In a dancing figure, a shaft drives each foot to and fro through a crank at its end. Measure outward from the shaft's shoulder, on its axis.

- Beyond the shoulder the shaft is a steel hexagon, 2 mm across flats and 2.4 mm long. A gearbox face lies 0.15 mm behind the shoulder.
- The foot's slide has an upright slot, 3.8 mm wide, in a plate that spans 2.7 to 4.7 mm from the shoulder. The slide also keeps the crank from coming off.
- The foot must move 4 mm each way.
- The shaft gives at most 29 mN m. A foot held near the end of its travel can load the crank with 15 N.
- Speed is up to 150 turns a minute, greased.
- Two to a figure, 100,000 a year; they stand opposite each other.

The stroke sets the throw: 4 mm from shaft to pin. The pin is 3.6 mm thick, which leaves 0.2 mm of play in the slot, and reaches 4.5 mm from the shoulder, so it bears on most of the plate's thickness.

Pin and web are one acetal moulding, which slides well in the slot with grease. With 15 N acting 1.2 mm from the pin's root, the bending stress is 18 N mm / 4.4 mm³, about 4 MPa, even with the pin cored out. The core, 1.6 mm wide from the back, keeps the thick spot under the pin from sinking.

The web is 2.4 mm thick, as long as the hexagon, and stays 0.3 mm clear of the slide. Its hexagon hole is 0.02 mm tight, enough to stop rattle, and the flats carry the torque. A hexagon also fits half a turn round, so one crank serves both ends.

The part in CadQuery (millimetres):

```python
"""Crank. About the shaft, from the shoulder outward, thrown toward +x. The foot's slide keeps it on."""

import math
import cadquery as cq

LEAD_IN = 0.3
SHAFT_HEX = 2
SHAFT_SHOULDER = 6.2
SHAFT_END = 8.6
RUN = 0.2
THROW, CRANK_PIN_D, CRANK_PIN_L, CRANK_HUB_D, CRANK_END_D, HEX_GRIP = 4, 3.6, 2.1, 5.4, 4.6, 0.02


def belt_outline(a, ra, b, rb):
    """Two circles and the tangents between them."""
    along = math.atan2(b[1] - a[1], b[0] - a[0])
    turn = math.acos((ra - rb) / math.dist(a, b))

    def rim(center, r, angle):
        return center[0] + r * math.cos(angle), center[1] + r * math.sin(angle)

    one, other = along + turn, along - turn
    return (
        cq.Workplane("XY")
        .moveTo(*rim(a, ra, one))
        .threePointArc(rim(a, ra, along + math.pi), rim(a, ra, other))
        .lineTo(*rim(b, rb, other))
        .threePointArc(rim(b, rb, along), rim(b, rb, one))
        .close()
    )


web = SHAFT_END - SHAFT_SHOULDER
part = belt_outline((0, 0), CRANK_HUB_D / 2, (THROW, 0), CRANK_END_D / 2).extrude(web, taper=0.5)

pin = (
    cq.Workplane("XY", origin=(THROW, 0, web))
    .circle(CRANK_PIN_D / 2)
    .extrude(CRANK_PIN_L)
    .faces(">Z")
    .edges()
    .chamfer(LEAD_IN)
)
part = part.union(pin)

hex_flat = (SHAFT_HEX - HEX_GRIP) / 2
hex_corner = hex_flat / math.cos(math.radians(30))
socket = (
    cq.Workplane("XY")
    .polyline(
        [
            (hex_flat, hex_corner / 2),
            (0, hex_corner),
            (-hex_flat, hex_corner / 2),
            (-hex_flat, -hex_corner / 2),
            (0, -hex_corner),
            (hex_flat, -hex_corner / 2),
        ]
    )
    .close()
    .extrude(web)
)
lead_in = cq.Workplane(obj=cq.Solid.makeCone(SHAFT_HEX / 2 + 0.2, SHAFT_HEX / 2 - 0.1, LEAD_IN))
part = part.cut(socket).cut(lead_in)

# Cored out under the pin
core = (
    cq.Workplane("XY", origin=(THROW, 0, 0))
    .circle((CRANK_PIN_D / 2 - RUN) / 2)
    .extrude(web + CRANK_PIN_L / 3, taper=1)
)
result = part.cut(core)
```
